The roof shell of a prize machine, 1800 wide and 107 high with 58 mm upper corners, is open at the back; this part closes it and rests on the rear frame. Measure z up from its underside, y forward from its rear face and x from the middle. Its ledge reaches to y = 120, where a 30 by 2 mm steel bar stands on edge along it. M6 bolts come up from the frame at x = ±51 and ±816, y = 44 and 98, into threaded bars on the ledge. The rear wall is screwed on from below at x = ±149.4 and ±749.4, y = 11, and a harness in a 45 mm grommet rises at x = 0, y = 70. Lamps inside give off 54 W. Someone may shove the roof with 250 N. 200 a year.

The part is a wall and a ledge, so one bend in 1.2 mm DC01 makes it: 107 up and 120 forward. The steel bar already stiffens the ledge's front edge and the threaded bars back the bolts, which is why thin sheet will do and the edge needs no flange of its own. The shove then goes through the bolts into the frame.

The blank is lasered with the 58 mm corners in it, so that the wall matches the shell and can be welded to it. Eight 6.6 mm holes pass the M6 bolts. Four 2.6 mm pilots take the tapping screws of the rear wall, and the 45 mm hole takes the grommet.

Warm air leaves through twelve slots of 90 by 5 mm, in four groups of three at x = ±300 and ±600, half-way up the wall. Powder goes on after welding.

CAD program (CadQuery, mm):

```python
"""Canopy rear. Here the underside lies at z = 1985 and the rear face at y = 460, and y grows to the rear: the brief's z is z - 1985, and its y is 460 - y."""

import cadquery as cq

SHEET = 1.2
CLEAR = {3: 3.4, 4: 4.5, 5: 5.5, 6: 6.6, 8: 9}  # ISO 273 clearance holes
PILOT = 2.6
HALF_W, HALF_D = 900, 460
IN_W, IN_D = HALF_W - SHEET, HALF_D - SHEET
Z_EAVE = 1985
Z_ROOF = 2092
ROUND = 58  # upper corners of the canopy
RIM_REAR = 340
PORT_D = 45
BACK_SCREW_Y = 449
BACK_SCREW_PITCH = 600
UPRIGHT_W = 64
UPRIGHT_X = IN_W - UPRIGHT_W / 2
FOOT_Y = 389
FOOT_BOLT_IN = 19
FOOT_BOLTS = 54
RISER_Y = 390


def grid(us, vs):
    return [(u, v) for u in us for v in vs]


def both(spots):
    """The spots and their mirror images."""
    return [(s * u, v) for s in (-1, 1) for u, v in spots]


FEET = [(s * x, s * way) for s in (-1, 1) for x, way in ((UPRIGHT_W / 2, 1), (UPRIGHT_X - UPRIGHT_W / 2, -1))]  # an upright's side, and the way its foot points
FOOT_XS, FOOT_YS = [x + way * FOOT_BOLT_IN for x, way in FEET], (FOOT_Y - FOOT_BOLTS / 2, FOOT_Y + FOOT_BOLTS / 2)
BACK_SCREWS = both([(IN_W / 2 + s * BACK_SCREW_PITCH / 2, BACK_SCREW_Y) for s in (-1, 1)])


def make_canopy_rear():
    bend = 2 * SHEET  # outside radius; the inside radius is SHEET
    part = (
        cq.Workplane("YZ", origin=(-HALF_W, 0, 0))
        .moveTo(RIM_REAR, Z_EAVE)
        .lineTo(HALF_D - bend, Z_EAVE)
        .tangentArcPoint((HALF_D, Z_EAVE + bend), relative=False)
        .lineTo(HALF_D, Z_ROOF)
        .lineTo(IN_D, Z_ROOF)
        .lineTo(IN_D, Z_EAVE + bend)
        .tangentArcPoint((HALF_D - bend, Z_EAVE + SHEET), relative=False)
        .lineTo(RIM_REAR, Z_EAVE + SHEET)
        .close()
        .extrude(2 * HALF_W)
        .edges("|Y and >Z")
        .fillet(ROUND)
    )
    holes = (
        cq.Workplane("XY", origin=(0, 0, Z_EAVE))
        .pushPoints(grid(FOOT_XS, FOOT_YS))
        .circle(CLEAR[6] / 2)
        .pushPoints(BACK_SCREWS)
        .circle(PILOT / 2)
        .pushPoints([(0, RISER_Y)])
        .circle(PORT_D / 2)
        .extrude(SHEET)
    )
    vents = (
        cq.Workplane("XZ", origin=(0, HALF_D, 0))
        .pushPoints(grid((-600, -300, 300, 600), (2025, 2040, 2055)))
        .placeSketch(cq.Sketch().rect(90, 5).vertices().fillet(2))
        .extrude(SHEET)
    )
    return part.cut(holes).cut(vents)


result = make_canopy_rear()
```
